- Joins a drone's propeller and motor bell to two bearings.
- Heights are from the motor's mounting face. Bearings with 6 mm bores sit at 1 to 6 and 13.5 to 18.5 mm.
- The bell's hub, 12 mm across with a 6 mm bore, fills 21 to 29 mm and is fixed to the shaft.
- The propeller's hub goes on top, 29 to 41 mm, then a 1.6 mm washer and an M6 locknut.
- Below the shaft is an 11 mm hole in the arm for whatever retains it.
- The propeller pulls upward with 75 N at 8,500 rpm. Torque passes from bell to propeller directly.
- The bearings need a light preload, and the bell must come out by hand for service.
- Outdoors. 4,000 a year.

If the bell is to come out by hand, the shaft can't be pressed into the bearings. One journal, ground to 5.99 mm, slides through both inner rings. Sliding fits wear, so the steel is 420 stainless, hardened and ground. It also resists rust.

An 8.5 mm collar stops the bell's hub at 21 mm. It leaves 1.15 mm above the upper bearing for an O-ring of 1.5 mm cord. Squeezed by 23%, the ring presses the shaft upward, the way of the thrust, and preloads both bearings.

The foot is tapped M3, 7 mm deep, for a screw and washer that bear on the lower inner ring. The thrust puts 15 MPa on that screw, and 1.5 mm of steel remains round the thread.

Above the collar the seat is 6.02 mm, a press fit in the bell. The top carries the M6 thread and ends at 50.5 mm, which leaves 7.9 mm above the washer for the locknut.

The part in CadQuery (millimetres):

```python
"""Motor shaft. One ground journal slides through both bearings: no press force passes their balls, and the O-ring can preload them."""

import cadquery as cq

M3_CORE = 2.5
SEAT_Z = 29
SPIGOT_Z = 21
SHAFT_D = 6
BEARING_W = 5
BEARING_Z = (1, 13.5)
COLLAR_D = 8.5
SHAFT_TOP = 50.5
FOOT_THREAD = 7
CORD_GAP = 1.15
SHAFT_FOOT, COLLAR_Z = BEARING_Z[0], BEARING_Z[1] + BEARING_W + CORD_GAP  # the washer on the foot bears straight on the lower bearing
PRESS = 0.02
SLIP = 0.01


def turned(points):
    """Half a section as (diameter, z), ready to revolve."""
    return cq.Workplane("XZ").polyline([(d / 2, z) for d, z in points]).close()


journal, seat = SHAFT_D - SLIP, SHAFT_D + PRESS
shaft = turned([(3, SHAFT_FOOT), (journal - 0.6, SHAFT_FOOT), (journal, SHAFT_FOOT + 0.3), (journal, COLLAR_Z), (COLLAR_D, COLLAR_Z), (COLLAR_D, SPIGOT_Z),
                (seat, SPIGOT_Z), (seat, SEAT_Z - 0.5), (SHAFT_D, SEAT_Z), (SHAFT_D, SHAFT_TOP - 0.7), (SHAFT_D - 1.4, SHAFT_TOP), (0, SHAFT_TOP),
                (0, SHAFT_FOOT + FOOT_THREAD + 2.5), (M3_CORE, SHAFT_FOOT + FOOT_THREAD + 1.75), (M3_CORE, SHAFT_FOOT + FOOT_THREAD),
                (3, SHAFT_FOOT + FOOT_THREAD)]).revolve(360, (0, 0, 0), (0, 1, 0))  # M6 above, M3 below

result = shaft
```
